- Beside each front stand of a melting furnace, an upright steel sheet keeps splashes of iron off a water pipe. Two level rails, 998 mm apart in height, carry each sheet from the stand's side. Design the rail.
- Datum: the stand's flat side face and the plane of the sheet's back, which is 45 mm behind the stand's front edge.
- The sheet is 220 mm wide and 5 mm thick, and weighs 21 kg. At each rail it has two M12 bolts, 53 and 152 mm out from the stand.
- The sheet's outer edge is folded to the rear; the fold's inner face is 215 mm out from the stand.
- The water pipe begins 170 mm behind the sheet.
- Load: half the sheet, about 103 N, plus splashes and knocks.
- The sheet must come off with ordinary spanners.
- Four rails a furnace, 240 a year.

- The rail is a sawn length of 80 × 43 × 6 mm S235 channel, with two drilled holes. One end is welded to the stand, and it is painted with the frame.
- The channel's back is the flat seat for the sheet, and its flanges point to the rear. The nuts sit between the flanges, where 68 mm is open for a spanner on an 18 mm nut.
- Strength doesn't set the section: with its 40 mm fold, the sheet has its centre of mass about 124 mm out from the stand, and 103 N there is only 13 Nm. The weld follows an end 80 mm high and 43 mm deep, so the rail resists knocks from the front as well as the sheet's weight.
- At 200 mm long it supports nearly the whole width, and ends 15 mm short of the folded edge.
- The holes are 13.5 mm, 53 and 152 mm from the welded end, which gives the M12 bolts 1.5 mm of play.

The model, in CadQuery:

```python
"""Wing rail, drawn upright: z runs outward from the stand's side face, and x to the rear from the plane of the sheet's back."""

import math
import cadquery as cq

CHANNEL_80 = (43, 80, 6)
METRIC = {4: (7, 2.8, 3.2, 0.7, 4.5), 5: (8, 3.5, 4.7, 0.8, 5.5), 6: (10, 4, 5.2, 1, 6.6), 8: (13, 5.3, 6.8, 1.25, 9),
          10: (16, 6.4, 8.4, 1.5, 11), 12: (18, 7.5, 10.8, 1.75, 13.5), 16: (24, 10, 14.8, 2, 18), 20: (30, 12.5, 18, 2.5, 22), 24: (36, 15, 21.5, 3, 26)}
WING_RAIL_L = 200
WING_BOLTS = (53, 152)


def clear(thread):
    return METRIC[thread][4]


section = CHANNEL_80
length = WING_RAIL_L
start = 0
end = 0
holes = [(0, z, clear(12)) for z in WING_BOLTS]

wide, high, wall = section
first, last = (wide * math.tan(math.radians(mitre)) for mitre in (start, end))
bar = (
    cq.Workplane("XZ")
    .polyline([(0, 0), (wide, first), (wide, length - last), (0, length)])
    .close()
    .extrude(high / 2, both=True)
)
bar = bar.cut(
    cq.Workplane("XY")
    .box(wide, high - 2 * wall, length + 2 * wide)
    .translate((wall + wide / 2, 0, length / 2))
)
for y, z, d in holes:
    bar = bar.cut(cq.Workplane("YZ").center(y, z).circle(d / 2).extrude(wall))

result = bar
```
